A robot's swivel turns a little more than 180° each way, so its end stop has to move. This part slides on a fixed rod and is pushed by a dog that turns with the robot.

- Rod: 25 mm f7, horizontal. Heights are from its axis.
- A flat rail lies 19 mm below and must keep the part upright.
- Dog: a round tooth of 30 mm that hangs from 54.6 down to 24.2 mm above the axis. At 180° either way its centre stands at the rod's middle.
- The part must then be 27 mm off the middle. Just past 30 mm it must uncover a sensor at the middle, 20.5 mm behind the axis; at 35 mm it meets a buffer.
- In front, 32 mm are free.
- An M8 × 16 ball plunger must hold it where it is left.
- A crash puts 36 kN on it, once. 300 a year.

The travel fixes two lengths. Half the dog is 15 mm, so a finger 24 mm wide gives 15 + 12 = 27 mm at 180°. A body 60 mm long uncovers the sensor just past 30 mm.

The finger rises to 51 mm above the rod, which gives the dog 27 mm of flank and leaves 3.5 mm under the turning plate. In a crash, 36 kN acts about 19 mm above the finger's root. On a section 44.45 mm deep and 24 mm wide that is 157 MPa in bending, which C45 stands.

I saw the block from flat bar and mill away both shoulders, which leaves the finger. The 25 mm bore is reamed, with a small lead-in. The underside clears the rail by 0.3 mm, enough to slide but not to roll over. The bore lies toward the back: there the sensor sees a plain face 1.5 mm away, and the thicker front has 13 mm of thread for the plunger.

The model, in CadQuery:

```python
"""Stop slider. About its rod. The finger on top stands in the dog's way."""

import cadquery as cq

LEAD = 0.5  # lead-in chamfer

STOP_ROD = 25
STOP_HALF, STOP_PLAY = 19, 0.3  # from the rod's axis to the slider's shoulders, to the rail and to the slider's back; the slider's play on the rail
SLIDER_L, SLIDER_W, SLIDER_H, FINGER_W = 60, 44.45, 69.85, 24

low = STOP_PLAY - STOP_HALF
slider = (
    cq.Workplane("YZ", origin=(-STOP_HALF, 0, 0))
    .polyline(
        [
            (-SLIDER_L / 2, low),
            (SLIDER_L / 2, low),
            (SLIDER_L / 2, STOP_HALF),
            (FINGER_W / 2, STOP_HALF),
            (FINGER_W / 2, low + SLIDER_H),
            (-FINGER_W / 2, low + SLIDER_H),
            (-FINGER_W / 2, STOP_HALF),
            (-SLIDER_L / 2, STOP_HALF),
        ]
    )
    .close()
    .extrude(SLIDER_W)
)
slider = slider.faces(">Y").workplane(origin=(0, 0, 0)).hole(STOP_ROD)
slider = slider.faces(">Y").edges("%CIRCLE").chamfer(LEAD)

# Threads are plain, at the major diameter
slider = (
    slider.faces(">X")
    .workplane(origin=(0, 0, 0))
    .hole(8, SLIDER_W - STOP_HALF - STOP_ROD / 2 + 1)
)

result = slider
```
